An arm on a vertical pivot is thrown out by a water jet up to eight times a second, and this spring brings it back. At rest it should hold the arm on its stop with 3 to 15 N mm; it must also bear the full swing of 122 degrees, anticlockwise from above.

Heights count from a 1.5 mm hole in the arm, 10 mm from the pivot axis, which runs tangentially through a rib, 4.3 mm thick there, whose top is at 3 mm. The fixed end has a 1.5 mm hole, 5 mm deep and also tangential, at 19.5 mm height and 16.5 mm from the axis. At rest it lies 30 degrees clockwise of the first; its mouth is 3.2 mm from the radial line, on the clockwise side. Inside is a hub of up to 13 mm; outside, fixed legs leave 14 mm of radius, and a cap closes the space at 23 mm. It runs wet, and 100,000 a year are needed.

The torque must start low and not climb too far over 122 degrees, which asks for a soft coil. I bend it from 1 mm stainless spring wire, with 6.08 turns of 20 mm mean diameter. The rate is 190,000 / (64 × 20 × 6.08) = 24 N mm/rad. Winding it 16 degrees past its free shape gives 7 N mm at rest. At full swing it gives 59 N mm, a wire stress of about 600 MPa; its life is to be tested.

The coil is left-handed, so the swing winds it up. It then shrinks to about 18 mm inside, still clear of the hub. A pitch of 2.6 mm keeps the turns apart.

The lower end bends down and passes right through the rib, standing out about 1.4 mm beyond, so it can't climb out as the coil leans. The upper end steps out to 16.5 mm and hooks back more than 4 mm into the fixed hole. The preload keeps both ends seated.

The part in CadQuery (millimetres):

```python
"""Arm spring, drawn as fitted, with the arm at rest.

It is wound 16 degrees there. Bend it to its free shape: 6.04 turns, with the upper end 14 degrees clockwise of the lower one, not 30.
z = 0 is the start of the coil, 3.6 mm above the arm's hole.
"""

import math

import cadquery as cq

BRIDGE_TURN = -30
COIL_WIRE = 1
COIL_R = 10
COIL_PITCH = 2.6
COIL_TURNS = 6 - BRIDGE_TURN / 360
COIL_BEND = 1.2
COIL_LEADS = (2.9, 3.9)
HOOK_R = 16.5
HOOK_L = 5
COIL_DROP, COIL_FOOT = 3.6, 6.5  # the spring's foot passes right through the arm's rib, so that it can't climb or work out


def radial(r, angle):
    a = math.radians(angle)
    return cq.Vector(r * math.cos(a), r * math.sin(a), 0)


def arm_spring_path():
    """Left-hand coil; one end hooks through the arm's rib, the other into the fixed hole, and the preload keeps them there."""
    coil = cq.Wire.makeHelix(COIL_PITCH, COIL_PITCH * COIL_TURNS, COIL_R, lefthand=True)
    start, end = coil.startPoint(), coil.endPoint()
    start_dir, end_dir = coil.tangentAt(0), coil.tangentAt(1)
    foot, head = start - start_dir * COIL_LEADS[0], end + end_dir * COIL_LEADS[1]
    heel, hook = cq.Vector(foot.x, foot.y, -COIL_DROP), head + radial(HOOK_R - COIL_R, -360 * COIL_TURNS)
    lower = cq.Wire.makePolygon([heel - cq.Vector(0, COIL_FOOT, 0), heel, foot, start]).fillet(COIL_BEND)
    upper = cq.Wire.makePolygon([end, head, hook, hook - end_dir * HOOK_L]).fillet(COIL_BEND)
    return cq.Wire.combine([lower, coil, upper], 1e-6)[0]


path = arm_spring_path()
d = COIL_WIRE

result = (
    cq.Workplane(cq.Plane(path.startPoint(), normal=path.tangentAt(0)))
    .circle(d / 2)
    .sweep(path, transition="transformed")
)
```
